- Closes the rear end of a driverless carrier and carries its controls. Dry factories, light knocks; 40 a year.
- Datum: middle of the rear face; x to the right seen from behind, heights above the base plate.
- Base plate and deck: 600 mm wide, 30 mm corners; the deck's underside is at 243. Both take M4 screws at x ±90 and ±225, 12 mm forward of the rear face. Side covers begin 37 mm forward of the rear face.
- At height 148: reset button (x 130), charge socket (−110) and brake release (−208), each for a 22.3 mm hole; a 12 mm fuse holder (−164); a main switch (0) with a 31 mm boss and M4 screws at ±24.
- Stop button, 22.3 mm hole: (226, 184).
- Lamps 28.6 mm high wrap both corners, centre height 162.5. Two M2 screws hold each at that height: one at x ±245, one on the side, 33.75 mm forward of the rear face.
- A scanner with its mount fills the right corner up to 99.4.
- Corner guards: M4 studs at x ±175 and ±240, height 51.
- Bumper lead with a 6.5 mm plug: (26, 9.5).

One sheet makes the whole end. It is 1.21 mm DC01 steel, laser-cut with every opening in the flat, then bent round two 30 mm corners and powder-coated. Its short side legs are 36.5 mm, which leaves a 0.5 mm gap to the covers.

Flanges 20 mm deep fold inward along the top and bottom edges. They stiffen the face against the buttons' push, and each has four holes for clinch nuts, so the shell is screwed to base plate and deck without a loose nut inside. The flanges stop before the corners, because a folded edge can't follow the curve.

The lamp windows are 29 mm high and run round the corners. The right corner is cut away to a height of 99.9 mm, just over the scanner's mount.

The reset and the brake release lie 338 mm apart, so one hand can't easily work both. The guards' studs pass 4.5 mm holes, and the bumper's plug an 8 mm one.

The model, in CadQuery:

```python
"""Rear shell. z = 0 is the floor, 52 below the base plate's top; y runs forward from the rear face."""

import math

import cadquery as cq

THIN, THIN_R = 1.21, 1.6
RELIEF = 1.5  # slot beside a flange
FLANGE, FLANGE_HOLE = 20, 12  # depth of a flange, and its screws from the outer face
CLEAR = {2: 2.4, 3: 3.4, 4: 4.5, 5: 5.5, 6: 6.6, 8: 9.0}
CLINCH = {4: (5.4, 7.9), 5: (6.4, 8.7)}  # self-clinching nuts: hole and body
CLINCH_HOLE = CLINCH[4][0]
BODY_W, BODY_L, CORNER_R = 600, 866, 30
BASE_TOP = 52
WALL_TOP = 295
SEAM_Y, SEAM = 136, 0.5  # from the carrier's middle back to a side cover's front edge, and the gap beside a cover
COVER_W = 260
SHELL_LEG = BODY_L / 2 - SEAM_Y - COVER_W - SEAM
SHELL_FLANGE_X, SHELL_SCREW_X = 255, (-225, -90, 90, 225)
GUARD_Z = 70.5
GUARD_H = 65
GUARD_STUD_X = (175, 240)
GUARD_MID = GUARD_Z + GUARD_H / 2
STRIP_PLUG_AT = (26, 61.5)
STRIP_HOLE = 8
LOW_SCANNER_Z = 145
ARM_T = 6.35
NOTCH_ANGLE = 42
LAMP_Z = 214.5
LAMP_H = 29
LAMP_FRONT = 8
LAMP_SIDE = 1
LENS_SCREW_FRONT, LENS_SCREW_SIDE = 25, 3.75  # a small pan head at each end of a lens, from where the corner's curve ends
STOP_X, STOP_Z, PANEL_HOLE = 226, 236, 22.3  # IEC 60947-5-1 hole for 22 mm buttons
REAR_Z, RESET_X, RELEASE_X, CHARGE_X, MAIN_SCREW_X, MAIN_HOLE = 200, 130, -208, -110, 24, 32  # rear fittings
TAP_FUSE_X = -164
TAP_FUSE_HOLE = 12.3


def rounded_block(width, radius):
    """A block as high as the wall, with its two rear corners rounded."""
    return (
        cq.Workplane("XY", origin=(0, 0, BASE_TOP))
        .box(width, SHELL_LEG, WALL_TOP - BASE_TOP, centered=(True, False, False))
        .edges("|Z and <Y")
        .fillet(radius)
    )


def add_flanges(wall, length, depth, thickness=THIN, radius=THIN_R, relief=RELIEF):
    """Flanges folded forward along the wall's lower and upper edges."""
    bend, notch = radius + thickness, radius + 2 * thickness
    middle = (0, 0, (BASE_TOP + WALL_TOP) / 2)
    slots = (
        cq.Workplane("XY", origin=(0, 0, BASE_TOP))
        .box(length + 2 * relief, thickness, notch, centered=(True, False, False))
        .mirror("XY", middle, union=True)
    )
    flanges = (
        cq.Workplane("YZ", origin=(0, 0, BASE_TOP))
        .moveTo(0, notch)
        .lineTo(0, bend)
        .tangentArcPoint((bend, 0), relative=False)
        .lineTo(depth, 0)
        .lineTo(depth, thickness)
        .lineTo(bend, thickness)
        .tangentArcPoint((thickness, bend), relative=False)
        .lineTo(thickness, notch)
        .close()
        .extrude(length / 2, both=True)
        .mirror("XY", middle, union=True)
    )
    return wall.cut(slots).union(flanges)


def wall_holes(points, diameter):
    """Cutters for holes in the rear wall, at (x, z)."""
    return cq.Workplane("XZ").pushPoints(points).circle(diameter / 2).extrude(-2 * THIN)


def shell():
    """The wall round one end of the body, with its flanges, lamp windows and the holes that both ends have."""
    corner_x = BODY_W / 2 - CORNER_R  # centre of a shell's corner
    wall = rounded_block(BODY_W, CORNER_R).cut(
        rounded_block(BODY_W - 2 * THIN, CORNER_R - THIN).translate((0, THIN, 0))
    )
    wall = add_flanges(wall, 2 * SHELL_FLANGE_X, FLANGE)
    flange_holes = (
        cq.Workplane("XY")
        .pushPoints([(x, FLANGE_HOLE) for x in SHELL_SCREW_X])
        .circle(CLINCH_HOLE / 2)
        .extrude(WALL_TOP + THIN)
    )
    windows = (
        cq.Workplane("XY", origin=(0, 0, LAMP_Z))
        .pushPoints([(way * (BODY_W / 2 - LAMP_FRONT), LAMP_SIDE) for way in (-1, 1)])
        .box(2 * CORNER_R, 2 * CORNER_R, LAMP_H)
    )
    lens_side_holes = (
        cq.Workplane("YZ")
        .center(CORNER_R + LENS_SCREW_SIDE, LAMP_Z)
        .circle(CLEAR[2] / 2)
        .extrude(BODY_W / 2 + THIN, both=True)
    )
    # notch for the low scanner and its post
    angle = math.radians(NOTCH_ANGLE)
    notch_x, notch_y = 2 * CORNER_R * math.cos(angle), 2 * CORNER_R * math.sin(angle)
    notch = (
        cq.Workplane(cq.Plane(origin=(corner_x, CORNER_R, 0), xDir=(1, -1, 0), normal=(0, 0, 1)))
        .polyline([(0, 0), (notch_x, -notch_y), (notch_x, notch_y)])
        .close()
        .extrude(LOW_SCANNER_Z + ARM_T + SEAM)
    )
    return (
        wall.cut(flange_holes)
        .cut(windows)
        .cut(wall_holes([(way * (corner_x - LENS_SCREW_FRONT), LAMP_Z) for way in (-1, 1)], CLEAR[2]))
        .cut(lens_side_holes)
        .cut(notch)
        .cut(wall_holes([(STOP_X, STOP_Z)], PANEL_HOLE))
        .cut(wall_holes([STRIP_PLUG_AT], STRIP_HOLE))
        .cut(wall_holes([(way * x, GUARD_MID) for way in (-1, 1) for x in GUARD_STUD_X], CLEAR[4]))
    )


rear = (
    shell()
    .cut(wall_holes([(x, REAR_Z) for x in (RESET_X, RELEASE_X, CHARGE_X)], PANEL_HOLE))
    .cut(wall_holes([(TAP_FUSE_X, REAR_Z)], TAP_FUSE_HOLE))
    .cut(wall_holes([(0, REAR_Z)], MAIN_HOLE))
    .cut(wall_holes([(-MAIN_SCREW_X, REAR_Z), (MAIN_SCREW_X, REAR_Z)], CLEAR[4]))
)

result = rear
```
